Behind this cover lie a drone's two batteries, changed in the field without tools. Measure from the belly's rear face and its underside. The face is upright from 22 to 69 mm high, then leans forward by 24 mm up to 106 mm and by 8 mm more up to 112 mm. The opening is 212 mm wide, from 30.5 to 110 mm high. Threaded M4 inserts sit 115 mm to either side, 52 mm high. The packs end 33 mm inside, centred 56.5 mm to either side; their handles reach 18 mm further back, between 63 and 78 mm high. Each pack weighs 2.75 kg and may push back with 80 N in flight, but must stay on its plugs. Stuck-on foam pads, 5 mm thick, take up tolerance. Rain runs down the outside. Above the opening the belly has an eave, 252 mm wide, which ends 25 mm forward of the rear face; its underside is 112.3 mm high, and the cover's upper edge must go under it. 50 a year.

The cover must follow a bent face and also hold the packs forward. Printing in PA12 powder gives both in one piece, without a mould for 50.

It is a 2 mm skin, 248 mm wide, lying on the outside of the belly and overlapping the opening by 18 mm a side, so water runs past. At the top it overlaps by only 2 mm, but there its edge lies under the eave, with 0.3 mm to spare. The bends in its profile stiffen it between the two screws.

Two pushers, 60 x 16 mm, reach 29.5 mm inward. That leaves 3.5 mm to each pack, so a 5 mm pad is squeezed by 1.5 mm. They stand at 44 mm, about 11 mm clear below the handles. Their walls are 2 mm and they are open underneath, which saves mass and lets the powder out.

A lip near the foot rests on the opening's lower edge and places the cover. Two 4.5 mm holes take thumb screws, so no tool is needed.

The model, in CadQuery:

```python
"""Hatch. x runs aft from the drone's centre, with the belly's rear face at x = 115; z is the height over the belly's underside."""

import cadquery as cq

CLEAR = {3: 3.4, 4: 4.5, 5: 5.5}
BELLY_REAR = 115
BELLY_H = 112
BELLY_BACK = ((BELLY_REAR, 69), (91, 106), (83, BELLY_H))
DECK_Z = 29.5
PACK_X = -118
PACK = (200, 92, 77)
PACK_Y = 56.5
SILL = 1
HATCH_HALF, HATCH_T, HATCH_FOOT, HATCH_SCREW = 124, 2, 22, (115, 52)
BAY_HALF = 106
HATCH_PAD, PAD_Z, PAD_SQUEEZE = (5, 60, 16), 44, 1.5
SIDES = (-1, 1)

PUSHER_END = PACK_X + PACK[0] + HATCH_PAD[0] - PAD_SQUEEZE

back = [(BELLY_REAR, HATCH_FOOT), *BELLY_BACK]
outline = [*back, (60, BELLY_H), (60, HATCH_FOOT)]
belly = cq.Workplane("XZ").polyline(outline).close().extrude(200, both=True)
bounds = cq.Workplane(origin=(BELLY_BACK[-1][0] + 1, 0, HATCH_FOOT)).box(
    50, 2 * HATCH_HALF, BELLY_H - HATCH_FOOT, centered=(False, True, False)
)
hatch = (
    cq.Workplane("XZ")
    .polyline(outline)
    .close()
    .offset2D(HATCH_T, "intersection")
    .extrude(HATCH_HALF, both=True)
    .intersect(bounds)
    .cut(belly)
)

# a lip that finds the sill
lip = cq.Workplane(origin=(BELLY_REAR - 4, 0, DECK_Z + SILL + 0.3)).box(
    4, 2 * BAY_HALF - 0.6, 2, centered=(False, True, False)
)
hatch = hatch.union(lip)

# they hold the packs on their plugs
pads = (
    cq.Workplane(origin=(PUSHER_END, 0, PAD_Z))
    .pushPoints([(0, side * PACK_Y) for side in SIDES])
    .box(BELLY_REAR - PUSHER_END, HATCH_PAD[1], HATCH_PAD[2], centered=(False, True, True))
)
hollows = (
    cq.Workplane(origin=(PUSHER_END + HATCH_T, 0, PAD_Z - HATCH_T))
    .pushPoints([(0, side * PACK_Y) for side in SIDES])
    .box(
        BELLY_REAR - PUSHER_END - HATCH_T,
        HATCH_PAD[1] - 2 * HATCH_T,
        HATCH_PAD[2],
        centered=(False, True, True),
    )
)
hatch = hatch.union(pads).cut(hollows)

screws = (
    cq.Workplane("YZ", origin=(BELLY_REAR, 0, 0))
    .pushPoints([(side * HATCH_SCREW[0], HATCH_SCREW[1]) for side in SIDES])
    .circle(CLEAR[4] / 2)
    .extrude(5, both=True)
)
hatch = hatch.cut(screws)

result = hatch
```
